By hand, and without tools, a painter sets a sprayer's pressure with this knob, which pushes on a spring with 17 N at the lowest setting and 102 N at the highest, four turns apart. From the end face of the body that it screws onto, an M32×1.5 thread lies 3.75 to 8.5 mm back, followed by a 28 mm neck as far as 20.5 mm; rings on the neck, the first 18.5 mm back and then every 1.5 mm, should appear one at each turn. Round the body, from 20.4 mm back, a 36 mm collar bears twelve marks, the dial for a pointer on the knob. The spring's adjustable seat is an M16×1 screw, 5 mm long, starting 1 mm beyond the end face. The knob must not come off in use. It gets wet with paint and white spirit; 30,000 a year.

A wet hand and a 102 N thread load suit a moulding in PA6-GF30. It is 39 mm across, with ten flutes for grip. Both threads are cut after moulding, which spares the mould two unscrewing cores.

The skirt is 20 mm deep, so it just covers the first ring when screwed home and uncovers one a turn. A 21 mm boss on the end gives the M16 seat screw its thread.

Two radial 4 mm holes, 16 mm from the bottom of the bore, take brass inserts for M3 stop screws. With their tips beside the neck, the screws meet the back of the M32 thread after 16 − 8.5 − 1.5 = 6 mm, which is four turns. The flutes start 8 mm up the skirt, clear of these holes. A small groove at the edge is the pointer.

The model, in CadQuery:

```python
"""Pressure knob.

z = 0 is the skirt's open edge, and z rises towards the closed end. With the
knob screwed home, the end face of the body lies at z = KNOB_DEPTH.
"""

import math
import cadquery as cq

CONTROL_NOSE = 10.5
KNOB_THREAD = (32, 1.5)
CONTROL_L = 44.5
TRIM_THREAD = (16, 1)
TRIM_BOSS = (21, 26.5)
KNOB_D, KNOB_L, KNOB_X, KNOB_FLUTES = 39, 22.5, 35, 10
STOP_Z = 4
STOP_WAYS = [(-1, 0, 0), (0, 1, 0)]
INSERT_D = 4
KNOB_DEPTH = CONTROL_NOSE + CONTROL_L - KNOB_X
KNOB_THREAD_L = KNOB_DEPTH - 1.5 * KNOB_THREAD[1]
TICK_W = 0.5
DRAFT = math.tan(math.radians(1))


def turn(*outline):
    """Revolves an outline of (diameter, z) corners, closed along the axis."""
    corners = [(0, outline[0][1]), *outline, (0, outline[-1][1])]
    return (
        cq.Workplane("XZ")
        .polyline([(d / 2, z) for d, z in corners])
        .close()
        .revolve(360, (0, 0, 0), (0, 1, 0))
    )


def flute_section(growth):
    return (
        cq.Sketch()
        .rect(6 + 2 * growth, 5 + 2 * growth)
        .vertices()
        .fillet(1.5 + growth)
    )


result = turn((KNOB_D, 0), (KNOB_D - 0.8, KNOB_L)).edges(">Z").fillet(2)

flute = (
    cq.Workplane("XY", origin=(KNOB_D / 2 + 1.2, 0, 8))
    .placeSketch(
        flute_section(0),
        flute_section(KNOB_L * DRAFT).moved(cq.Location(cq.Vector(0, 0, KNOB_L))),
    )
    .loft(ruled=True)
)
for i in range(KNOB_FLUTES):
    result = result.cut(flute.rotate((0, 0, 0), (0, 0, 1), i * 360 / KNOB_FLUTES))

# the pointer
pointer = (
    cq.Workplane("XY", origin=(KNOB_D / 2, 0, 0))
    .rect(1.2, 2 * TICK_W)
    .workplane(offset=10)
    .rect(1.2 + 20 * DRAFT, 2 * TICK_W + 20 * DRAFT)
    .loft(ruled=True)
)
result = result.cut(pointer)

result = result.union(turn((TRIM_BOSS[0] + 0.2, KNOB_L), TRIM_BOSS))
result = result.cut(
    turn(
        (KNOB_THREAD[0], 0),
        (KNOB_THREAD[0], KNOB_THREAD_L),
        (30.5, KNOB_THREAD_L),
        (30.5, KNOB_DEPTH),
        (TRIM_THREAD[0], KNOB_DEPTH),
        (TRIM_THREAD[0], TRIM_BOSS[1]),
    )
)

for way in STOP_WAYS:
    stop = cq.Workplane(cq.Plane(origin=(0, 0, STOP_Z), normal=way))
    result = result.cut(stop.circle(INSERT_D / 2).extrude(KNOB_D))
```
